The little finger steadies a pair of hairdressing scissors by lying on a support behind the finger ring.

- The support screws into an M2.5 x 0.45 hole, square to a flat boss 4.2 mm across. The thread is the trade's standard, and stylists swap supports.
- The hole runs about 4 mm through the ring to its inside, where another finger lies. Nothing may stick out there.
- The finger pushes sideways with up to 30 N, as far out as the support's end.
- The finger should find its place by feel and not slip off the end.
- It must be black and stand sweat, wet hair and disinfectant.
- 5,000 a year are needed.

A waisted pin guides the finger: 4 mm across at the foot, 2.7 mm at the waist and 4.7 mm near the end, which keeps the finger on. It is 15.6 mm long with a domed tip.

The 3.5 mm stud stops about 0.4 mm short of the ring's inside. A relief 1.9 mm across under the shoulder lets the foot pull up flat on the boss. That neck is the weakest section. If it carries the whole push, it sees 30 N x 16 mm / 0.67 mm³ = 720 MPa, so the rest is 420 stainless hardened to 48 HRC. The waist sees only about 150 MPa.

It is turned from bar in one chucking, and the parting blade forms the dome. The profile is one smooth arc that a single tool can follow. Polishing and blackening finish it.

CAD program (CadQuery, mm):

```python
"""Finger rest."""

import math

import cadquery as cq

CHAMFER = 0.2
STUD_D = 2.5
STUD_RELIEF_D, STUD_RELIEF_W = 1.9, 1
REST_STUD = 3.5
REST_L = 15.6
REST_FLARE = [(2, 0.2), (1.35, 5.9), (2.35, 14.8)]  # (radius, height) of foot, waist and end


def stud(length):
    """The outline of a threaded stud, from the axis at its tip to the shoulder at z = 0."""
    r, neck = STUD_D / 2, STUD_RELIEF_D / 2
    return [(0, -length), (r - CHAMFER, -length), (r, CHAMFER - length), (r, -STUD_RELIEF_W), (neck, -STUD_RELIEF_W), (neck, 0)]


foot, waist, end = REST_FLARE

# The domed end is a sphere centred on the axis
dome_h = REST_L - end[1]
dome_r = (end[0] ** 2 + dome_h ** 2) / (2 * dome_h)
half_angle = math.asin(end[0] / dome_r) / 2
dome_mid = (dome_r * math.sin(half_angle), REST_L - dome_r * (1 - math.cos(half_angle)))

result = (
    cq.Workplane("XZ")
    .polyline([*stud(REST_STUD), (foot[0], 0), foot])
    .threePointArc(waist, end)
    .threePointArc(dome_mid, (0, REST_L))
    .close()
    .revolve(360, (0, 0, 0), (0, 1, 0))
)
```
